Round the top of our robot, a gap remains between the flat cap and the body shell below it. Please close it with a part that reads as a clean dark step.

Radii are from the cap's axis, heights from the shell's upper edge, which is routed flat.
- The shell's edge runs from 147.8 to 151.6 mm radius.
- The cap's rim ends at 145 mm radius. The cap is formed, and its wall may be 0.5 mm thinner than drawn where it rests on its bracket. Rim and edging then sit lower by as much.
- A coloured edging ring, 145.15 to 147.75 mm, is fixed to the cap. Its underside is 4.4 mm up, and the new part hangs from it.
- At the front a panel with its own edging rises through the ring, 118.5 mm wide in all.

The cap must come to rest on its bracket and never on the shell. The part bears nothing but a cleaning cloth. Indoors, 200 a year.

Only looks and clearances count here, so the cheapest flat part wins: a ring routed from dark ABS sheet. A laser would melt and soot the edge, and ABS gives off toxic fumes under it. The colour goes right through, and the cut edge that shows needs no paint.

The sheet is 3 mm thick. Hung from the edging at 4.4 mm, it is drawn 1.4 mm above the shell. The glue line takes 0.15 mm of this, the sheet may be 0.2 mm too thick, and a thin cap sits 0.5 mm lower, 0.85 mm in all. At worst 0.55 mm is left, and the cap settles on its bracket. A 4 mm sheet would hang only 0.4 mm above the shell, and could land on it with the cap still 0.45 mm above its bracket.

The inner radius of 145.15 mm clears the cap's rim by 0.15 mm and matches the edging, so the two are bonded over the edging's full width of 2.6 mm. The outer radius is 149 mm. It reaches 1.2 mm over the shell's edge, which hides the gap from above. It also stands 1.25 mm outside the edging and 2.6 mm inside the shell, which makes the step.

At the front the ring is open by 119.1 mm, 0.3 mm clear of the panel's edging on each side.

CAD program (build123d, mm):

```python
"""Cap collar. z runs up the cap's axis, and the shell's upper edge lies at z = 37.6; the front is at -y."""

from build123d import *

BOND = 0.15  # least glue line; gap-filling methacrylate
SHOULDER_H = 41  # heights are taken along the cap's axis, from z = 0
SHOULDER_R = 149
COLLAR_T = 3  # the step between the shoulder and the cap's edging; it hangs 1.4 clear of the shell
COLLAR_TOP = SHOULDER_H + 1
CAP_R = 145
TRIM_W = 2.6
PANEL_HALF = 56.5
FAR = 600


def cap_ring(r, z):
    """Lies round the cap's routed edge, open over the panel."""
    with BuildSketch(Plane.XY.offset(z)) as ring:
        Circle(r)
        Circle(CAP_R + BOND, mode=Mode.SUBTRACT)
        Rectangle(2 * (PANEL_HALF + TRIM_W + 3 * BOND), FAR, align=(Align.CENTER, Align.MAX), mode=Mode.SUBTRACT)
    return ring.sketch


with BuildPart() as collar:
    extrude(cap_ring(SHOULDER_R, COLLAR_TOP), -COLLAR_T)

result = collar.part
```
